- A dark facing for the pale floor of the slit through which a robot's lidar looks out.
- Datum: the robot's centre line, on the slit's floor; the front is −y.
- The floor is flat, with an outer radius of 220.4 mm.
- The lidar's round head, 56 mm across, rises through a 60 mm hole at (0, −170). Its window begins 2 mm above the floor. It looks out over 240 degrees, 120 to each side of straight ahead.
- A wedge-shaped housing stands behind the lidar. Its front runs between (±55, −135). From there its sides go outward and back at 30 degrees to the x axis. A 1.5 mm fillet runs round its foot.
- Two screw wells, 10.7 mm wide at the top, open at (±70, −165) and must stay reachable.
- No load but dusting. Indoors.
- Quantity: 1,500 a year.

This is a flat facing with no load, so I die-cut it from 1 mm black ABS sheet and stick it down. A dark surface near the beam throws back less stray light than a pale one. The thickness is limited by the lidar's window, which begins 2 mm above the floor; 1 mm leaves as much again free.

The outer edge has a radius of 220 mm, 0.4 mm inside the floor's. Nothing locates the sheet, so it must be lined up by that rim before it is pressed down: laid more than 0.4 mm off, it overhangs. Toward the housing the outline keeps 2 mm away. That clears the 1.5 mm fillet, on which the sheet would otherwise ride up and peel.

The lidar's hole repeats the floor's 60 mm. Two 11 mm holes leave the screw wells open, so the floor can be unscrewed with the liner in place. The sheet follows the 220 mm radius on both sides until it is 2 mm from the housing, which makes it 431 mm wide. Cut off straight at a width of 330 mm, it would leave the slit's far sides pale, and the lidar looks out across them in about the last 22 degrees of its view on each side.

CAD program (FreeCAD, mm):

```python
"""Lower slit liner."""

import math
import FreeCAD as App
import Part
from FreeCAD import Vector

THIN_WALL = 3  # the moulded floor and housing
BLEND = THIN_WALL / 2  # fillet round the housing's foot
BASE_MOUTH_R = 221
NECK_NOSE = (55, -135)
LIDAR_VIEW = 240


def pairs(*spots):
    """Each spot and its mirror image across the middle plane."""
    return [(side * x, *rest) for x, *rest in spots for side in (1, -1)]


SLIT_LINER_T = 1
NECK_WELLS = pairs((70, -165), (60, 165))
WELL_D = 10
LIDAR_Y = -170
LIDAR_W = 60


def holes(spots, d):
    """Cutters for round holes through the liner."""
    return [Part.makeCylinder(d / 2, SLIT_LINER_T, Vector(x, y, 0)) for x, y in spots]


def blind_sector(inset=0):
    """What lies behind the lidar's field of view."""
    slope = math.radians(LIDAR_VIEW / 2 - 90)
    # the nose corner moves along its mitre, the far corners stay clear of the liner
    x = NECK_NOSE[0] - inset * math.tan(slope / 2)
    y = NECK_NOSE[1] + inset
    side = [(x, y), (300, y + (300 - x) * math.tan(slope)), (300, 300)]
    outline = side + [(-u, v) for u, v in reversed(side)]
    points = [Vector(u, v, 0) for u, v in outline]
    return Part.Face(Part.makePolygon(points + points[:1]))


liner = Part.makeCylinder(BASE_MOUTH_R - 1, SLIT_LINER_T)
liner = liner.cut(blind_sector(-BLEND - 0.5).extrude(Vector(0, 0, SLIT_LINER_T)))
for hole in holes([(0, LIDAR_Y)], LIDAR_W) + holes(NECK_WELLS[:2], WELL_D + 1):
    liner = liner.cut(hole)

result = liner
Part.show(result)
```
